Two M12 screws hold the front of a crawler's track frame to the chassis wall, and this piece gives them something to bite in.

Interfaces, from the rear screw, x forward and z up:
- screws at (0, 0) and (32, 0), M12 × 25, put in from the track's side through an 8 mm frame plate;
- the chassis wall is steel, 8 thick, with 16 mm clearance holes at the screws; its outer face is 15 from the frame plate;
- a 36 mm window in the wall, centred at (-6.3, -38.5), lets a pin through and must stay open;
- the head of a pivot pin, 27 across flats, stands at (-32, 32) on the same face.

With the robot's whole weight on one track, the joint opens with about 1.5 kN. It is wet outdoors. 40 are needed a year.

The screws reach 25 - 8 = 17 mm past the frame plate. A pad that fills the 15 mm gap therefore gives 15 mm of thread, 1.25 times the diameter, and the tips end in the wall's clearance holes. That is ample for 1.5 kN and lets the screws be tightened fully.

I make it from 15 mm S355 plate, the wall's kind of steel, and weld it on all round. The shape is a plain slot form, 62 × 30, with a radius of 15 about each screw. A larger radius would crowd the pin's window: as it is, 6 mm of wall is left between them for the weld. The pivot pin's head is some 14 mm away.

The blank is laser-cut. Both threads are tapped on a jig after welding, so that they line up with the track frame's holes.

The model, in build123d:

```python
"""Front pad.

x runs forward and y up (the brief's z). The rear screw, the brief's datum, lies at (540, 193); the plate is centred on z = 0.
"""

import math
from build123d import *

def sin(angle):
    return math.sin(math.radians(angle))


def cos(angle):
    return math.cos(math.radians(angle))


def go(point, angle, ahead, left=0):
    """The point that lies so far ahead of another at that angle, and so far to the left."""
    return (point[0] + ahead * cos(angle) - left * sin(angle), point[1] + ahead * sin(angle) + left * cos(angle))


def heading(a, b):
    return math.degrees(math.atan2(b[1] - a[1], b[0] - a[0]))


FRAME_SCREWS = [(540, 193), (572, 193)]
PAD_T = 15


def joined(arcs):
    """A face from corners given as (start, middle, end); a sharp corner has no middle."""
    edges = []
    for (start, middle, end), following in zip(arcs, arcs[1:] + arcs[:1]):
        if middle:
            edges.append(Edge.make_three_point_arc(start, middle, end))
        if math.dist(end, following[0]) > 1e-6:
            edges.append(Edge.make_line(end, following[0]))
    face = Face(Wire(edges))
    return face if face.normal_at().Z > 0 else -face


def wrapped(circles):
    """The outline drawn tight round circles (x, y, radius), given anticlockwise."""
    ways = [heading(a, b) + math.degrees(math.asin((a[2] - b[2]) / math.dist(a[:2], b[:2]))) for a, b in zip(circles, circles[1:] + circles[:1])]
    arcs = []
    for circle, way_in, way_out in zip(circles, ways[-1:] + ways[:-1], ways):
        start, middle, end = (go(circle, way, 0, -circle[2]) for way in (way_in, way_in + (way_out - way_in) % 360 / 2, way_out))
        arcs.append((start, middle if circle[2] else None, end))
    return joined(arcs)


def holes(places, diameter):
    """Round holes in the sketch at hand."""
    for x, y in places:
        add(Face(Wire.make_circle(diameter / 2, Plane((x, y, 0)))), mode=Mode.SUBTRACT)


with BuildPart() as pad:
    with BuildSketch():
        add(wrapped([(*p, 15) for p in FRAME_SCREWS]))
        holes(FRAME_SCREWS, 12)
    extrude(amount=PAD_T / 2, both=True)

result = pad.part
```
